- A short arm that lets a fitter load a wheel's coil spring by hand, by swinging it past dead centre.
- Datum: its fixed pivot, a 10 mm pin between two steel towers with a 13 gap.
- When loaded, the spring unit's eye lies 45 from the pivot at the same height. It is also a 10 mm pin in a fork with a 13 gap.
- From that eye the spring's line rises 7 degrees, away from the pivot.
- Spring force: 1,155 N at rest, 1,510 N with the wheel pushed up.
- The towers can take further 10 mm pins, as a stop and a lock, wherever this part wants them.
- Swung at assembly and service only, and only with the wheel hanging clear of the floor: the spring unit is then out at its full length and hardly pushes on the arm. With the wheel standing, it takes some 20 N m and can throw the arm back. 2,000 a year.

In place, the arm is a strut with 1.5 kN on it, so strength is easy. What counts is that it swings freely and then sits firmly against a stop.

I laser-cut it from 12 mm S235, which leaves 0.5 on each side in both 13 gaps. The outline is a plain slot shape, 28 wide with round ends, and 73 long over all. The round ends let it turn in the forks. The straight edges give a stop pin below and a lock pin above something flat to bear on.

Two 10 mm holes, 45 apart, are reamed, because a laser-cut bore is too rough for a pin that turns under load. The pin pressure is 1,510 / (10 x 12) = 13 MPa. Beside a hole 18 x 12 mm of steel remains, at 7 MPa. Zinc plating keeps the bores from rusting between services.

The part in build123d (millimetres):

```python
"""Toggle. The short arm that is swung over centre to load the spring.
The origin lies midway between the holes, with x along the arm and z up; the fixed pivot is the hole at x = 22.5."""

import math
from build123d import *

LEFT = Vector(0, 1, 0)
CUT = Mode.SUBTRACT
ROCKER_T = 12
TOGGLE_L = 45
TOGGLE_W = 28
PIN_D = 10


def discs(d, *centres):
    with BuildSketch(mode=Mode.PRIVATE) as sketch:
        with Locations(*(centres or [(0, 0)])):
            Circle(d / 2)
    return sketch.sketch


def along_y(sketch, start, end, mode=Mode.ADD):
    """Extrudes an (x, z) sketch."""
    extrude(Plane.XZ.offset(-min(start, end)) * sketch, abs(end - start), dir=LEFT, mode=mode)


def polar(radius, angle, about=(0, 0)):
    return about[0] + radius * math.cos(math.radians(angle)), about[1] + radius * math.sin(math.radians(angle))


def circle_of(pcd, count, start=0, about=(0, 0)):
    return [polar(pcd / 2, start + 360 * k / count, about) for k in range(count)]


with BuildPart() as part:
    with BuildSketch(Plane.XZ):
        SlotCenterToCenter(TOGGLE_L, TOGGLE_W)
    extrude(amount=ROCKER_T / 2, both=True)
    along_y(discs(PIN_D, *circle_of(TOGGLE_L, 2)), -ROCKER_T, ROCKER_T, CUT)

result = part.part
```
